- The fixed half of a hidden hinge for a cabinet door, two per cabinet, 350 mm apart.
- Measured from the hinge's axis, which is vertical: the pin is 4 in diameter. The door's own knuckles begin 30.2 above and below the middle, and the door rests on this part.
- It is fixed to a steel wall 1.2 thick, whose face lies 11.2 beside the axis, in a gutter. The gutter's floor is 9 behind the axis, and a lip overhangs 4.4 in front of it.
- The door opens 120°. Its side flange, whose inner face lies 3.6 from the axis, then swings round behind the axis, reaching out to a radius of 8.5.
- A hand at the door's edge, 391 out, can lever it against the cabinet with 35 N: 35 x 0.391 / 2 = 6.8 N m at each hinge. The door then bears on the cabinet's front corner, along a line 7.5 from the axis, and so presses each pin forward with 6.8 / 0.0075 = 910 N.
- 6,000 a year, for dry rooms.

The gutter is narrow, and the door's flange turns through it. That decides the shape. From the curl round the pin a leg runs sideways in front of the axis, under the lip, and then bends back into a foot that lies flat on the wall. The foot's near face is 9.7 mm from the axis, so the flange, swinging at 8.5, passes behind the leg without touching. The foot ends 7.5 behind the axis, 1.5 short of the gutter's floor and 0.3 short of its bend, which has an inside radius of 1.2.

The curl has a 4.2 bore for the 4 mm pin. At the strip's full 1.5 its outside radius is 3.6, and the door's flange lies just 3.6 from the axis: a curl of that thickness all round would leave no gap, and the two would scrape off each other's coating as the door turns. Two coats of 0.08 and 0.1 of play at the pin ask for 0.26. So the die presses the last 11 of the strip from 1.5 down to 1.2, ahead of curling it. From 55° past the leg, and so wherever the flange passes, the curl is 3.3 outside and 0.3 clear. The part next to the leg, on which the pin presses forward, keeps its 1.5. To move the flange out instead would not do: at 3.9 from the axis it would swing at 8.7, only 0.3 from the gutter's floor, and the door would meet the cabinet's corner barely 1° past its 120°. At 59 long it leaves 0.7 to the door's knuckle at each end, which takes up the powder coat and the error of both welded hinge pitches.

I stamp it from 1.5 mm strip, curled, bent and parted in one progressive die. S355 rather than a softer steel, because a door levered at the end of its swing bends the leg. The 910 N at the pin pass 10.2 from the foot's bend: 910 x 0.0102 = 9.3 N m. The section of 59 x 1.5 begins to yield at 59 x 1.5² / 6 x 355 = 7.9 N m and folds at 11.8, so the leg may take a slight set but holds. In S235 it would fold at 7.8. The leaf is projection welded and coated with the cabinet. A flat foot would let the current spread, so the die raises three projections on the face toward the wall, 3.2 across and 0.8 high, 20 apart and 4 behind the axis. The weld melts them down until the foot lies flat. It is alike above and below, so one part serves both hinges.

The part in CadQuery (millimetres):

```python
"""Body leaf. Upright on the hinge's axis, with the front toward -Y; its foot lies on the gutter's wall"""

import math
import cadquery as cq

WIDTH = 400
SHEET = 1.2
GUTTER = 18
DOOR_W = 396
HINGE_T = 1.5
HINGE_BORE = 4.2
KNUCKLE_R = HINGE_BORE / 2 + HINGE_T
HINGE_X = DOOR_W / 2 - SHEET - KNUCKLE_R
KNUCKLE_MID = 59
CURL, LEAF_FOOT_X, LEAF_FOOT_END = 290, WIDTH / 2 - GUTTER - HINGE_X + HINGE_T / 2, 7.5
THIN_FROM, THIN_R = 55, HINGE_BORE / 2 + 1.2  # from this angle past the leg the strip is pressed to 1.2, to clear the door's flange
PROJECTION_D, PROJECTION_H, PROJECTION_Y, PROJECTION_PITCH = 3.2, 0.8, 4, 20  # for the weld


def polar(r, angle):
    """The point at a radius and an angle about the hinge's axis."""
    return r * math.cos(math.radians(angle)), r * math.sin(math.radians(angle))


# The curl leaves the leg at the front of the knuckle, toward -Y
start = 270
middle, end = start + CURL / 2, start + CURL
thin = start + THIN_FROM
inner_x = LEAF_FOOT_X + HINGE_T / 2
outer_x = LEAF_FOOT_X - HINGE_T / 2

leaf = (
    cq.Workplane("XY")
    .moveTo(0, -KNUCKLE_R)
    .threePointArc(polar(KNUCKLE_R, (start + thin) / 2), polar(KNUCKLE_R, thin))
    .lineTo(*polar(THIN_R, thin))
    .threePointArc(polar(THIN_R, middle), polar(THIN_R, end))
    .lineTo(*polar(HINGE_BORE / 2, end))
    .threePointArc(polar(HINGE_BORE / 2, middle), (0, -HINGE_BORE / 2))
    # The leg and the foot, bent square with the inside radius HINGE_T
    .lineTo(inner_x + HINGE_T, -HINGE_BORE / 2)
    .tangentArcPoint((-HINGE_T, HINGE_T))
    .lineTo(inner_x, LEAF_FOOT_END)
    .lineTo(outer_x, LEAF_FOOT_END)
    .lineTo(outer_x, -KNUCKLE_R + 2 * HINGE_T)
    .tangentArcPoint((2 * HINGE_T, -2 * HINGE_T))
    .close()
    .extrude(KNUCKLE_MID / 2, both=True)
)

# Three projections toward the wall, each pressed out of a hollow in the near face; the weld melts them down
for z in (-PROJECTION_PITCH, 0, PROJECTION_PITCH):
    hollow, projection = [
        cq.Solid.makeCone(PROJECTION_D / 2, PROJECTION_D / 4, PROJECTION_H, cq.Vector(x, PROJECTION_Y, z), cq.Vector(-1, 0, 0))
        for x in (inner_x, outer_x)
    ]
    leaf = leaf.cut(hollow).union(projection)

result = leaf
```
